A hydraulic valve bank on a rig's drilling head needs a guard against falling stones and spray. The bank is 420 mm long, 240 mm wide and 175 mm high, and stands on a flat plate. Hoses up to 45 mm thick leave its top, bend with a radius of at least 158 mm and go out through the guard's two end walls. Those are 5 mm thick and will be cut to the guard's profile. Four thinner hoses, two of 18 mm and two of 14 mm, go out through the crown instead. The guard has a crown and two sides that reach down to the plate, and is made of two equal halves that meet along the middle of the crown; design one half. Forty halves a year.

The hoses set the height. A 45 mm hose turning over needs 158 + 23 = 181 mm above the bank, plus its fitting. I make the guard 485 mm high, which leaves 305 mm. It is 340 mm wide and 600 mm long, so there is at least 40 mm beside the bank and about 90 mm at each end for the hoses to run out.

Folded in one piece, so deep and narrow a channel would have its first side in the brake's way when the second is bent. A half has only one bend, with a 7.5 mm inside radius. Two identical halves, one turned round, are welded along the crown.

The sheet is 5 mm S235, thick enough to take stones and to weld to the end walls without burning through. A notch in the crown edge makes a 240 by 190 mm window when the halves meet. The four thinner hoses go out through it and a hand can reach the valves through it. Left open, it would let in falling stones up to 190 mm thick, and the guard would fail to shield the valves under it. So I ask the lid's designer for a 5 mm steel lid, 300 by 250 mm, which overlaps the window by 30 mm all round. A slot in the middle of one 250 mm side of the lid, 100 mm wide and 70 mm deep, leaves the hoses a 100 by 40 mm opening. Side by side they take 64 mm of it, and the lid comes off without uncoupling them. Some spray and stones under 40 mm can still get in there.

Four M6 screws hold the lid, so each half has two tapped holes in its crown, 135 mm from the seam and 110 mm to either side of mid-length. The weld along the crown is ground flush for 35 mm from each end of the window, so that the lid lies flat.

The model, in FreeCAD:

```python
"""Valve cover."""

import math
import FreeCAD as App
import Part
from FreeCAD import Vector

FORE = Vector(0, 1, 0)


def half_hood(width, depth, t, length, holes=()):
    """A sheet folded along z; holes: (place on the sheet, axis, diameter)."""
    # A channel deeper than it is wide is folded in halves, which are welded along its crown at y = 0
    x = width / 2
    r = 1.5 * t
    bend = Vector(x - r - t, -r - t, 0)
    middle = Vector(math.cos(math.radians(45)), math.sin(math.radians(45)), 0)

    outer_side = Vector(x, bend.y, 0)
    outer_crown = Vector(bend.x, 0, 0)
    inner_side = Vector(x - t, bend.y, 0)
    inner_crown = Vector(bend.x, -t, 0)
    edges = [
        Part.LineSegment(Vector(x, -depth, 0), outer_side).toShape(),
        Part.Arc(outer_side, bend + middle * (r + t), outer_crown).toShape(),
        Part.LineSegment(outer_crown, Vector(0, 0, 0)).toShape(),
        Part.LineSegment(Vector(0, 0, 0), Vector(0, -t, 0)).toShape(),
        Part.LineSegment(Vector(0, -t, 0), inner_crown).toShape(),
        Part.Arc(inner_crown, bend + middle * r, inner_side).toShape(),
        Part.LineSegment(inner_side, Vector(x - t, -depth, 0)).toShape(),
        Part.LineSegment(Vector(x - t, -depth, 0), Vector(x, -depth, 0)).toShape(),
    ]
    part = Part.Face(Part.Wire(edges)).extrude(Vector(0, 0, length))
    for where, axis, d in holes:
        part = part.cut(Part.makeCylinder(d / 2, 3 * t, where - axis * (1.5 * t), axis))
    return part


COVER_L = 600
COVER_W = 340
COVER_H = 485
LID_HOLES = [(Vector(135, 0, COVER_L / 2 + z), FORE, 6) for z in (-110, 110)]  # tapped M6 for the window's lid, drawn at the thread's outside diameter

cover = half_hood(COVER_W, COVER_H, 5, COVER_L, LID_HOLES)
window = Part.makeBox(COVER_W / 2 - 50 + 5, 15, 190, Vector(-5, -10, COVER_L / 2 - 95))
cover = cover.cut(window)

result = cover
Part.show(result)
```
